A column-mounted lifting arm needs the upright that joins its floor plate to the first bolted flange, 746.4 mm above the plate's top face. The plate has a central hole of 196 mm and the flange one of 190.4 mm; M12 nuts sit under the flange on a 275 mm circle and need room for a spanner, and a 12 mm air hose enters sideways through a socket of 27 mm outside diameter, 45 mm above the plate. The arm turns, so a bending moment of 5.6 kN m can come from any side, with about 4.5 kN of weight, and sag matters because the load hangs up to 3.3 m out; 60 are needed a year, for indoor use.

The moment can come from any side, so a round pipe suits it, and it leaves the middle free for the hose. I take 215.9 × 4 mm S355 tube. Its 207.9 mm bore is larger than both central holes, so the whole wall stands on plate and flange. Its outside leaves 19 mm to the corners of the M12 nuts for weld and spanner.

The section modulus is 138 cm³, so 5.6 kN m gives 40 MPa, or about 46 through the socket's hole. Strength is no problem. Stiffness is what the diameter buys: over this length the pipe alone leans 1.3 mrad, which is 4.4 mm at 3.3 m.

It is sawn square to 746.4 mm and welded at both ends. The only other work is one 27 mm hole, 45 mm above the foot, through one wall.

The model, in build123d:

```python
"""Pedestal pipe."""

from build123d import *

T13 = 12.7
T16 = 15.88
BASE_T = T13
PIPE_D, PIPE_WALL = 215.9, 4
SPOOL_Z = 775
FLANGE_T = T16
PEDESTAL_L = SPOOL_Z - FLANGE_T - BASE_T
INLET_Z = 45
SOCKET_D = 27
PX = (1, 0, 0)
PY = (0, 1, 0)
PZ = (0, 0, 1)


def at(x=0, y=0, z=0, up=PZ, along=None):
    """A place whose z points up and whose x points along."""
    return Location(Plane((x, y, z), x_dir=along or (PY if abs(up[0]) == 1 else PX), z_dir=up))


def half_section(profile):
    with BuildSketch(Plane.XZ) as section:
        Polygon(*profile, align=None)
    return section.sketch


def ring_profile(bore, outside, length):
    return [(bore / 2, 0), (outside / 2, 0), (outside / 2, length), (bore / 2, length)]


class Bore(BasePartObject):
    """A plain hole down from each place."""

    def __init__(self, d, depth):
        super().__init__(Solid.make_cylinder(d / 2, depth, Plane((0, 0, -depth))), mode=Mode.SUBTRACT)


length = PEDESTAL_L
union_z = INLET_Z

with BuildPart() as pipe:
    revolve(half_section(ring_profile(PIPE_D - 2 * PIPE_WALL, PIPE_D, length)), Axis.Z)
    with Locations(at(0, PIPE_D / 2, union_z, PY)):
        Bore(SOCKET_D, 2 * PIPE_WALL)

result = pipe.part
```
